- Motor-end closure of a linear axis. Datum: x outward from the frame's end, y from centre, z from the base.
- Frame end, 110 × 49.5: M5 × 40 screws at (y, z) = (±48.5, 44), (±47.5, 7), reaching 13.5 into it; 4 mm dowels at (±15, 4.5) project 8.
- Cover: M4 × 40 screws at (±13.25, 45.3), reaching 10.5 in.
- Two bearings, 32 outside, fill x = 11 to 31 on the axis z = 25; their outer rings must slide. The 16 mm ball screw they carry passes through the inner face.
- Motor face at x = 34: pilot 40, four M6 at 41 × 29. Torque 6.76 Nm.
- Two strip guides, 19.8 × 46.3 × 13.5, at y = ±33, z = 24.25, slide 4 mm from x = 0. A 2.9 screw in a 6.4 boss at y = ±43 draws each; head seat x = 26. Snap-in caps at (y, z) = (±41, 25), 11 across and 2.5 deep, cover the heads, flush with x = 32.
- A 30/20 mm buffer ring strikes the inner face, up to 7 kN.
- Only the frame may touch the base.
- 1,500 yearly; dry chips.

Motor and bearings must share one axis, so I mill the block from 6061-T6 bar and bore the bearing seat and the motor pilot in one set-up.

The 32 mm seat runs in to x = 9, leaving the bearings 2 mm to slide inward. The 40 mm pilot recess is 2.5 mm deep and ends 0.5 mm beyond them. Past the seat the bore narrows to 20 mm, which leaves a face for the buffer.

Guide pockets are 20 × 46.5 mm and 17.5 mm deep: guide length plus 4 mm of adjustment. Their 3.2 mm corners suit an end mill. The corners of the block are cut back to x = 26.5 for the M5 heads.

Dowel holes are 4.02 mm for a slip fit, opening to 6 mm beyond x = 10. The underside sits 0.2 mm above the base. That leaves only 0.8 mm under the pockets, a thin spot I accept.

The part in FreeCAD (millimetres):

```python
"""Drive block."""

import math
import FreeCAD as App
import Part
from FreeCAD import Vector

HEIGHT = 49.5
EDGE_R = 0.8
AXIS_Z = 25
SLOT_Y = 33
TOP_SCREW, LOW_SCREW, DOWEL_AT, COVER_SCREW = (48.5, 44), (47.5, 7), (15, 4.5), (13.25, 45.3)  # y, z
DOWEL_D = 4
DOWEL_FIT = 0.02
LUG_Z = 46
BUFFER_BORE = 20
FLOATING = (12, 32, 10)
FLOATING_X = 11
BLOCK_W, BLOCK_T, BOSS_T, MOTOR_FACE, BOSS_Y, RAMP, RAMP_R = 109, 32, 37, 34, 25, 40, 5
BLOCK_LIFT = 0.2  # the block stands clear of the base, so that only the frame bears on it
CORNER_X, CORNER_R, COVER_SCREW_X, DOWEL_SINK = 26.5, 6, 29.5, 6
PILOT_D, PILOT_DEEP, MOTOR_HOLES, MOTOR_DEEP, LEAD_IN = 40, 2.5, (41, 29), 12, 0.4
FLOAT_ROOM = 2
DOWEL_X = 10
CAP_Y, CAP_D, CAP_L, CAP_X, CAP_CHAMFER = 41, 11, 2.5, 26, 0.4
BARB_L = 1
CAP_GROOVE = 11.8
POCKET, POCKET_DEEP, POCKET_R, LOBE_D = (20, 46.5), 17.5, 3.2, 7  # a strip guide slides in it
RETURN_Z = 2.5
LOOP_Z = (LUG_Z + RETURN_Z) / 2
GUIDE_SCREW_Y = 43
PITCH = {3: 0.5, 4: 0.7, 5: 0.8, 6: 1}  # ISO coarse threads
RUN_OUT = 2
CLEAR = {3: 3.4, 4: 4.5, 5: 5.5}
HEAD_SINK = 7.5  # for M4
X_DIR = Vector(1, 0, 0)


def pair(y, z):
    return [(-y, z), (y, z)]


def grid(xs, ys):
    return [(x, y) for x in xs for y in ys]


SIDES = (-1, 1)
CORNER_SCREWS = pair(*TOP_SCREW) + pair(*LOW_SCREW)
MOTOR_SCREWS = grid([s * MOTOR_HOLES[0] / 2 for s in SIDES], [AXIS_Z + s * MOTOR_HOLES[1] / 2 for s in SIDES])


def sink(d, depth, x, points):
    """A flat-bottomed hole from x down, at each (y, z) point."""
    return [Part.makeCylinder(d / 2, depth, Vector(x - depth, y, z), X_DIR) for y, z in points]


def tapped(d, depth, x, points):
    """A blind thread from x down, at each (y, z) point."""
    return sink(d, depth, x, points) + sink(d - PITCH[d], depth + RUN_OUT * PITCH[d], x, points)


def lead_in(d, size, x, points):
    """A chamfer on the mouth, at x, of the hole at each (y, z) point."""
    return [Part.makeCone(d / 2, d / 2 + size, size, Vector(x - size, y, z), X_DIR) for y, z in points]


def rounded_box(x, length, y, z, width, height, radius):
    """A box from x up, centred on (y, z), with its edges along x rounded."""
    box = Part.makeBox(length, width, height, Vector(x, y - width / 2, z - height / 2))
    return box.makeFillet(radius, [e for e in box.Edges if e.BoundBox.XLength > length / 2])


def block_plan():
    """An end block from above, with its raised boss, extruded to its height."""
    foot = BOSS_Y + (BOSS_T - BLOCK_T) / math.tan(math.radians(RAMP))
    half = [(BOSS_T, BOSS_Y), (BLOCK_T, foot), (BLOCK_T, BLOCK_W / 2), (0, BLOCK_W / 2)]
    points = [Vector(x, y, 0) for x, y in half] + [Vector(x, -y, 0) for x, y in reversed(half)]
    plan = Part.Face(Part.makePolygon(points + points[:1])).extrude(Vector(0, 0, HEIGHT))
    ramp_edges = [
        e for e in plan.Edges
        if e.BoundBox.ZLength > HEIGHT / 2 and BOSS_Y - 0.01 < abs(e.CenterOfMass.y) < foot + 0.01
    ]
    return plan.makeFillet(RAMP_R, ramp_edges)


def end_block(face):
    """The block before the pilot, bearing seat and motor threads are cut; the boss ends at face."""
    block = rounded_box(0, face, 0, (HEIGHT + BLOCK_LIFT) / 2, BLOCK_W, HEIGHT - BLOCK_LIFT, EDGE_R)
    block = block.common(block_plan())

    # open corners for the screw heads
    for y, z in CORNER_SCREWS:
        corner_y = y + math.copysign(CORNER_R, y)
        corner_z = z + math.copysign(CORNER_R, z - AXIS_Z)
        block = block.cut(rounded_box(CORNER_X, BLOCK_T, corner_y, corner_z, 4 * CORNER_R, 4 * CORNER_R, CORNER_R))

    # pockets for the strip guides
    for y, z in pair(SLOT_Y, LOOP_Z):
        block = block.cut(rounded_box(0, POCKET_DEEP, y, z, *POCKET, POCKET_R))
    holes = sink(LOBE_D, POCKET_DEEP, POCKET_DEEP, pair(GUIDE_SCREW_Y, LOOP_Z))

    holes += sink(CLEAR[5], BLOCK_T, BLOCK_T, CORNER_SCREWS)
    holes += sink(CLEAR[3], BLOCK_T, BLOCK_T, pair(GUIDE_SCREW_Y, LOOP_Z))
    caps = pair(CAP_Y, AXIS_Z)
    holes += sink(CAP_D, BLOCK_T - CAP_X, BLOCK_T, caps)
    holes += lead_in(CAP_D, CAP_CHAMFER, BLOCK_T, caps)
    holes += sink(CAP_GROOVE, BARB_L, BLOCK_T + BARB_L - CAP_L, caps)

    holes += sink(CLEAR[4], face, face, pair(*COVER_SCREW))
    holes += sink(HEAD_SINK, face - COVER_SCREW_X, face, pair(*COVER_SCREW))
    holes += sink(DOWEL_D + DOWEL_FIT, face, face, pair(*DOWEL_AT))
    holes += sink(DOWEL_SINK, face - DOWEL_X, face, pair(*DOWEL_AT))
    holes += sink(BUFFER_BORE, face, face, [(0, AXIS_Z)])
    for hole in holes:
        block = block.cut(hole)
    return block.removeSplitter()


block = end_block(MOTOR_FACE)
axis = [(0, AXIS_Z)]
holes = sink(PILOT_D, PILOT_DEEP, MOTOR_FACE, axis)  # H7, centres the motor flange
holes += sink(FLOATING[1], MOTOR_FACE - FLOATING_X + FLOAT_ROOM, MOTOR_FACE, axis)  # H7, the bearings slide in it
holes += lead_in(PILOT_D, LEAD_IN / 2, MOTOR_FACE, axis)
holes += lead_in(FLOATING[1], LEAD_IN, MOTOR_FACE - PILOT_DEEP, axis)
holes += tapped(6, MOTOR_DEEP, MOTOR_FACE, MOTOR_SCREWS)
for hole in holes:
    block = block.cut(hole)

result = block.removeSplitter()
Part.show(result)
```
